- The nozzle that a disposable pipette tip is pressed onto; air passes through it.
- Datum: its free lower end, z up, in mm.
- Tip: polypropylene, mouth 5.2 narrowing by 0.07 per mm, to sit airtight when 7 deep. The robot may be 0.5 off centre.
- A stripper plate with 6 mm holes rests with its underside at z 8.5 and moves down 6.
- A clamping plate lies from z 22 to 28, with a hole of 5.5 and, at its top, a pocket 7.7 across and 2 deep.
- Above, at z 28, lies a flat face with an O-ring, 4 inside and 6 outside, around an air hole of 3.4.
- Load: 20 N upward at each seating.
- Wiped with 70% ethanol.
- 2,400 a year.

The seal depends on one taper. It starts at 4.75 mm and widens by 0.07 mm per mm over 10 mm, the same slope as the tip's mouth. Seated 7 mm deep, the cone is 0.04 mm larger than the tip at every depth above its chamfer, so the plastic stretches evenly around it. Less than a millimetre of stripping frees it again.

A 0.5 mm chamfer narrows the end to 3.75 mm. That lets it enter the 5.2 mm mouth when up to 0.7 mm off centre.

The shank stays at 5.45 mm and passes the stripper's 6 mm holes. A flange 7.5 mm across and 2 mm high fills the clamping plate's pocket, and its flat top closes on the O-ring. The air bore is 2.4 mm.

Stainless 316 stands up to ethanol and repeated pressing. At 2,400 a year the cones are turned from bar, taper and flange in one chucking so that they run true, then passivated.

The part in FreeCAD (millimetres):

```python
"""Tip cone. The origin is its end, which enters a 200 µL tip."""

import FreeCAD as App
import Part
from FreeCAD import Vector

CONE_END, CONE_TAPER, TAPER_LONG, CONE_LEAD_IN = 4.75, 0.07, 10, 0.5  # 200 µL tip cone
CONE_SHANK, CONE_LONG, CONE_BORE, CONE_FLANGE = CONE_END + TAPER_LONG * CONE_TAPER, 28, 2.4, (7.5, 2)


def turned(*profile):
    """Revolves (diameter, z) corners about z."""
    points = [Vector(d / 2, 0, z) for d, z in profile]
    section = Part.Face(Part.makePolygon(points + points[:1]))
    return section.revolve(Vector(0, 0, 0), Vector(0, 0, 1), 360)


top, (flange_d, flange_high) = CONE_LONG, CONE_FLANGE
cone = turned((CONE_BORE, 0), (CONE_END, 0), (CONE_SHANK, TAPER_LONG), (CONE_SHANK, top - flange_high), (flange_d, top - flange_high),
              (flange_d, top), (CONE_BORE, top))
end_edges = [e for e in cone.Edges if abs(e.CenterOfMass.z) < 0.001 and e.Curve.Radius > CONE_BORE / 2 + 0.001]
cone = cone.makeChamfer(CONE_LEAD_IN, end_edges)

result = cone
Part.show(result)
```
